Each robot forearm has two servo motors lying across it, each driving a belt on the outside of a cheek. This part fixes one motor to its cheek and allows the belt to be tightened.

The datum is the motor's nominal axis on the cheek's face. Four M4 threads lie at ±18 mm along the belt and ±40 mm across it. The cheek has an opening 66 mm high, through which the 60 mm square motor flange comes up level with the face from inside. The flange has a 50 mm spigot and four M5 clearance holes on a 70 mm circle, at 45° to the belt. The belt's mid-plane is 19.5 mm above the face, and its pull peaks at 200 N. The recess round the part is at least 94 mm high. It is closed and dry. 2,000 are needed a year.

The plate has to bridge a 66 mm opening and reach threads 80 mm apart, so it is 92 mm high. Its width of 60 mm matches the motor. Laser-cut S235, 5 mm thick, does this without any bend or weld, and zinc plating protects it.

The motor hangs from the plate's inner face. Its screws come from the motor's side, so the plate itself is tapped M5, with six turns in 5 mm. Motor, plate and pulley can thus be joined on the bench and inserted as one unit. The spigot passes a 50.4 mm hole.

The four M4 holes are slots, 4.5 mm wide, that let the plate slide 2.5 mm either way along the belt. At about 2 kN of clamp force each, the screws hold 4 × 2 × 0.15 = 1.2 kN by friction, six times the belt's peak pull. The corners are rounded to 8 mm.

CAD program (FreeCAD, mm):

```python
"""Motor plate."""

import math
import FreeCAD as App
import Part
from FreeCAD import Vector

CENTRE = (0, 0)


def polar(radius, angle, centre=CENTRE):
    return centre[0] + radius * math.cos(math.radians(angle)), centre[1] + radius * math.sin(math.radians(angle))


def bolt_circle(d, count, start=0, centre=CENTRE):
    return [polar(d / 2, start + 360 * k / count, centre) for k in range(count)]


def grid(us, vs):
    return [(u, v) for u in us for v in vs]


def rectangle(u0, u1, v0, v1, r, height):
    box = Part.makeBox(u1 - u0, v1 - v0, height, Vector(u0, v0, 0))
    corners = [e for e in box.Edges if e.BoundBox.ZLength > height / 2]
    return box.makeFillet(r, corners)


def disc(d, height, centre=CENTRE):
    return Part.makeCylinder(d / 2, height, Vector(*centre, 0))


def slot(u, v, half_length, r, height):
    u0, u1 = u - half_length, u + half_length
    edges = [
        Part.LineSegment(Vector(u0, v - r, 0), Vector(u1, v - r, 0)).toShape(),
        Part.Arc(Vector(u1, v - r, 0), Vector(u1 + r, v, 0), Vector(u1, v + r, 0)).toShape(),
        Part.LineSegment(Vector(u1, v + r, 0), Vector(u0, v + r, 0)).toShape(),
        Part.Arc(Vector(u0, v + r, 0), Vector(u0 - r, v, 0), Vector(u0, v - r, 0)).toShape(),
    ]
    return Part.Face(Part.Wire(edges)).extrude(Vector(0, 0, height))


# Wrist motor
MOTOR_PILOT = 50
MOTOR_CIRCLE = 70
MOTOR_SCREW = 5

BRACKET_THICKNESS = 5
MOTOR_PLATE_HOLES = grid((-18, 18), (-40, 40))

t = BRACKET_THICKNESS
plate = rectangle(-30, 30, -46, 46, 8, t)
windows = [disc(MOTOR_PILOT + 0.4, t)]
windows += [slot(u, v, 2.5, 2.25, t) for u, v in MOTOR_PLATE_HOLES]  # the slots tension the belt
motor_screws = [disc(MOTOR_SCREW, t, point) for point in bolt_circle(MOTOR_CIRCLE, 4, 45)]

result = plate.cut(windows + motor_screws)
Part.show(result)
```
